- This is the mouth of a telescopic calf rail: it joins the outer tube, guides the inner one and holds the clamping knob.
- Datum: the mouth, on the rail's axis.
- Inner tube: 16 mm outside, slides by hand through the mouth.
- Outer tube: aluminium 6061-T6, 22 x 2 mm, its end 30 mm behind the mouth.
- A cross band of aluminium 5052-H32 from the opposite rail, 32 mm wide along the rail, meets the collar centred 23 mm behind the mouth. The joint must be permanent.
- Star knob: M5 stud, square to the axis, 22 mm behind the mouth and 82° round the collar from the band, bearing on the inner tube. Its underside stands 18 mm from the axis.
- Bending at the mouth: up to 35 N m.
- Wiped daily, near skin. 1,600 a year.

Everything here is round about one axis, so the collar is turned from bar. It is 6061, like the tube it joins, so that both tube and band can be welded to it.

The front 30 mm is bored 16.2 mm. That guide is nearly twice the inner tube's diameter, and 0.2 mm of play lets it slide. The rear 16 mm is bored 22.1 mm and takes the outer tube against a shoulder. The wall there is 1.95 mm, practically the tube's own, so both heat evenly under the torch.

The outside is 26 mm. That leaves 4.9 mm of wall at the guide, six turns of M5 thread, with no boss for the knob, and it stays 5 mm clear of the knob's underside. A length of 46 mm gives the whole band a seat. The guide bore is finished after welding, since heat pulls it out of shape. Half-millimetre chamfers take off the sharp edges.

The part in OpenSCAD (millimetres):

```openscad
// Calf collar.

$fn = 96;

eps = 0.01;

EDGE = 0.5;
COLLAR_D = 26;
COLLAR_L = 46;
COLLAR_GUIDE = 30;
COLLAR_KNOB = 22;
KNOB_THREAD = 5;
SLIDE_PLAY = 0.2;
SOCKET_PLAY = 0.1;
RAIL_D = 22;
SLIDER_D = 16;

inner = SLIDER_D;
outer = RAIL_D;
play = SLIDE_PLAY;

guide = inner + play;
socket = outer + SOCKET_PLAY;

// A flat-bottomed hole below the origin.
module bored(d, depth) {
    translate([0, 0, -depth])
        cylinder(d = d, h = depth + eps);
}

// The wall of the collar, with its ends chamfered inside and out.
module sleeve() {
    rotate_extrude()
        polygon([
            [guide / 2, -EDGE],
            [guide / 2 + EDGE, 0],
            [COLLAR_D / 2 - EDGE, 0],
            [COLLAR_D / 2, -EDGE],
            [COLLAR_D / 2, -COLLAR_L + EDGE],
            [COLLAR_D / 2 - EDGE, -COLLAR_L],
            [socket / 2 + EDGE, -COLLAR_L],
            [socket / 2, -COLLAR_L + EDGE],
            [socket / 2, -COLLAR_GUIDE],
            [guide / 2, -COLLAR_GUIDE]
        ]);
}

difference() {
    sleeve();
    translate([COLLAR_D / 2, 0, -COLLAR_KNOB])
        rotate([0, 90, 0])
            bored(KNOB_THREAD, COLLAR_D / 2);
}
```
